Two legs raise a battery box above a cross bar of a field rover, leaving a passage between them for another bracket. They face each other, so two are needed a year.

Take the axis of the leg's screws as datum.

- Below: a flat bar 25 mm wide, with one M4 screw coming up through it.
- Above: the box's floor, 44 mm over the bar, with one M4 screw coming down on the same axis.
- Each screw gets a nut, which must be reachable from the side once the box is in place.
- The neighbouring bracket begins 11 mm from the axis on the inner side. Outward there are 25 mm free.
- Load on each leg: 21 N down, in a 3 g jolt.
- Wet soil and rain.

Both nuts sit between bar and box, so the leg has to be open. A solid or tubular post would hide them. A C-shaped channel gives two flat flanges with the nuts inside and lets a spanner in from the side.

I cut a 25 mm strip, as wide as the bar, and bend it twice to a height of 44 mm. The web stands on the outer side, its outer face 17 mm from the screws, which leaves room for a nut beside the 4 mm bend radius. The flanges end 9 mm past the screws on the inner side, 2 mm short of the neighbour.

The load acts 15.5 mm from the web's middle: 21 N x 15.5 mm = 0.33 N m. In 3 mm sheet that is about 9 MPa, so strength doesn't decide the thickness. The channel is the same upside down, and turned round it makes the opposite leg. 5052 bends well and needs no paint here.

CAD program (build123d, mm):

```python
"""Battery leg. The web's outer face is x = 0 and the underside z = 0; the screws' axis, the brief's datum, stands at x = 17, y = 0."""

import math
from build123d import *

BAR, BAR_T = 25, 3  # angle and flat bar
BASE_Z = 148
M4_HOLE = 4.5
DECK_Z = BASE_Z + 2 * BAR_T  # top of the cross bars
BOX_Z = 198
LEG_T = 3
LEG_R = 4
LEG_FOOT = 26
LEG_HOLE = 17
CUT = Mode.SUBTRACT


def bosses(spots, d, ends, axis="Z", mode=Mode.ADD):
    """Cylinders along an axis; a spot gives the two other coordinates, in the order x, y, z."""
    middle = sum(ends) / 2
    centres = [{"X": (middle, a, b), "Y": (a, middle, b), "Z": (a, b, middle)}[axis] for a, b in spots]
    with Locations(*centres):
        Cylinder(d / 2, abs(ends[1] - ends[0]), rotation={"X": (0, 90, 0), "Y": (90, 0, 0), "Z": (0, 0, 0)}[axis], mode=mode)


def holes(spots, d, ends, axis="Z"):
    bosses(spots, d, ends, axis, CUT)


def outline(points, radius=0):
    """A sketch with straight sides, and rounded corners if a radius is given."""
    with BuildSketch() as sketch:
        with BuildLine():
            Polyline(*points, close=True)
        make_face()
        if radius:
            fillet(sketch.vertices(), radius)
    return sketch.sketch


def strip(points, t, r):
    """The section of a sheet, t thick, along a centre line that is bent at the inside radius r."""
    line = [Vector(*p) for p in points]
    ways = [(b - a).normalized() for a, b in zip(line, line[1:])]
    sides = [Vector(-w.Y, w.X) for w in ways]
    shifts = [s * (t / 2) for s in (sides[0], *((a + b) / (1 + a.dot(b)) for a, b in zip(sides, sides[1:])), sides[-1])]
    with BuildSketch() as section:
        add(outline([p - s for p, s in zip(line, shifts)] + [p + s for p, s in zip(line, shifts)][::-1]))
        for k in range(1, len(line) - 1):
            turn = math.copysign(1, ways[k - 1].cross(ways[k]).Z)
            for side, radius in ((turn, r), (-turn, r + t)):
                fillet(section.vertices().sort_by_distance(line[k] + shifts[k] * side)[0], radius)
    return section.sketch


height = BOX_Z - DECK_Z
with BuildPart() as leg:
    extrude(Plane.XZ * strip([(LEG_FOOT, LEG_T / 2), (LEG_T / 2, LEG_T / 2), (LEG_T / 2, height - LEG_T / 2), (LEG_FOOT, height - LEG_T / 2)], LEG_T, LEG_R), BAR / 2, both=True)
    holes([(LEG_HOLE, 0)], M4_HOLE, (0, height))

result = leg.part
```
